Background: a toy's handset transmits at 27 MHz, where a quarter wave is 2.8 m. Its antenna will be far shorter, but at least 200 mm must stand clear of the case. Positions in mm: x across, y up from the handset's foot.

- It is clamped under the head of a 2.3 mm screw, head 4.4 mm across, at (1.7, 95.3). The screw presses it against copper on the circuit board.
- From there it leaves through a straight groove, 1.05 mm wide, along x 0 from the case wall's inner face at y 108 to the collar's end at y 119.
- The handset may not be longer than 380 mm in all.
- Users will bend it, down to a radius of 50 mm, and it must spring straight again.
- Children handle it, so the free end mustn't prick.
- 200,000 a year, with no soldering at this joint.

A telescopic rod would be longer in use but costs several tubes and a swivel. One piece of spring wire, bent on a wire former, does the job.

The wire is 0.8 mm thick and runs freely in the groove. Round a 50 mm radius its surface strains by 0.4 / 50 = 0.8%, or about 1,500 MPa. Hard-drawn 301 stainless takes that and springs back; plain soft wire would stay bent. It also needs no plating.

The foot is an eye with a 2.6 mm opening for the 2.3 mm screw. It is 4.2 mm across outside, so the screw's head covers it and clamps it to the copper. The eye lies beside the wire, which puts the straight length on x 0.

The antenna rises 220 mm above the collar and ends at y 339, well inside the limit. At the tip the wire bends aside and back into a loop 5.4 mm across, so no end points outward.

The model, in CadQuery:

```python
"""Antenna. Spring wire with a looped tip; its eye lies under the board's screw."""

import math
import cadquery as cq

COLLAR = [(7.5, 115), (5.5, 119)]  # diameter, top
ANTENNA_D, ANTENNA_L, ANTENNA_LOOP_R, ANTENNA_NECK_R = 0.8, 220, 2.3, 4
ANTENNA_EYE_R, ANTENNA_EYE_Y = 1.7, 95.3


def polar(centre, radius, degrees):
    angle = math.radians(degrees)
    return centre[0] + radius * math.cos(angle), centre[1] + radius * math.sin(angle)


lean = 50
rise = (ANTENNA_NECK_R + ANTENNA_LOOP_R) * math.sin(math.radians(lean)) + ANTENNA_LOOP_R + ANTENNA_D / 2
neck_y = COLLAR[1][1] + ANTENNA_L - rise

eye = (ANTENNA_EYE_R, ANTENNA_EYE_Y)
neck = (ANTENNA_NECK_R, neck_y)
loop = polar(neck, ANTENNA_NECK_R + ANTENNA_LOOP_R, 180 - lean)

# The free end of the eye, and the wire's heading there.
start = polar(eye, ANTENNA_EYE_R, 110)
heading = polar((0, 0), 1, 20)

# The wire from its eye to its tip.
wire = (
    cq.Workplane("XY")
    .moveTo(*start)
    .threePointArc(polar(eye, ANTENNA_EYE_R, -35), (0, ANTENNA_EYE_Y))
    .lineTo(0, neck_y)
    .threePointArc(polar(neck, ANTENNA_NECK_R, 180 - lean / 2), polar(neck, ANTENNA_NECK_R, 180 - lean))
    .threePointArc(polar(loop, ANTENNA_LOOP_R, 305 / 2 - lean), polar(loop, ANTENNA_LOOP_R, 305 - lean))
)

result = (
    cq.Workplane(cq.Plane(origin=(*start, 0), xDir=(0, 0, 1), normal=(*heading, 0)))
    .circle(ANTENNA_D / 2)
    .sweep(wire)
)
```
